- Keeps meltwater out of a battery hatch in the flat roof of an outdoor robot.
- Datum: the roof's centre line and the front edge of its opening; rearward is plus.
- The opening is 410 mm wide and 221 mm long, with 12 mm corner radii.
- The hatch is a flat 1.5 mm aluminium sheet, 486 mm wide, whose front edge lies at −24 mm. The roof is flat back to +276 mm.
- Twelve posts, 7.1 mm in diameter, hold the hatch 6.5 mm above the roof. Five stand at −11 mm and five at +259 mm, at 0, ±114 and ±228 mm across; two stand at +124 mm, ±228 mm across.
- The hatch is opened often, down to −10 °C.
- 300 a year.

The posts fix the gap at 6.5 mm whatever the fitter does with the screws. The seal has to fill it even where the thin hatch bows between them. Soft closed-cell EPDM foam 10 mm thick is squeezed by 3.5 mm, about a third, and has travel left to follow the sheet. Open-cell foam would soak up the meltwater, let it through and freeze; EPDM stays soft well below −10 °C.

I make it as one closed frame. Strips would be simpler to cut but leave four corner joints, where water gets in. A steel-rule die cuts outline, window and holes in one stroke. The foam is self-adhesive and stays on the roof when the hatch comes off.

The outline is 486 × 296 mm, as wide as the hatch and ending 4 mm before the roof's flat does. The window matches the opening. The band is 24 mm wide in front, 38 mm at the sides and 51 mm behind.

The holes are 8 mm, so the foam slips over the posts. At the front row 7 mm of foam remains between hole and window.

The part in FreeCAD (millimetres):

```python
"""Hatch seal. Origin under its middle, 124 behind the front edge of the roof's opening.
The y values below count from a line 104 ahead of that edge."""

import FreeCAD as App
import Part
from FreeCAD import Vector

ROOF_Z = 480
ROOF_END = (380, ROOF_Z)
HATCH_X = 243
HATCH_Y = (80, 392)
SEAL_T = 10
OPENING_X, OPENING_Y = 205, (104, 325)
HATCH_SEAL_Y = (HATCH_Y[0], ROOF_END[0] - 4)
HATCH_PITCH, HATCH_ROWS = 114, (93, 228, 363)  # screws all round keep the seal squeezed
HATCH_SCREWS = [(k * HATCH_PITCH, y) for k in range(-2, 3) for y in HATCH_ROWS if abs(k) == 2 or y != HATCH_ROWS[1]]


def rounded_plate(half_x, y0, y1, radius):
    plate = Part.makeBox(2 * half_x, y1 - y0, SEAL_T, Vector(-half_x, y0, 0))
    corners = [e for e in plate.Edges if e.BoundBox.ZLength > SEAL_T / 2]
    return plate.makeFillet(radius, corners)


middle = sum(HATCH_SEAL_Y) / 2
seal = rounded_plate(HATCH_X, HATCH_SEAL_Y[0] - middle, HATCH_SEAL_Y[1] - middle, 5)
opening = rounded_plate(OPENING_X, OPENING_Y[0] - middle, OPENING_Y[1] - middle, 12)
screws = [Part.makeCylinder(8 / 2, SEAL_T, Vector(x, y - middle, 0)) for x, y in HATCH_SCREWS]
seal = seal.cut([opening] + screws)

result = seal
Part.show(result)
```
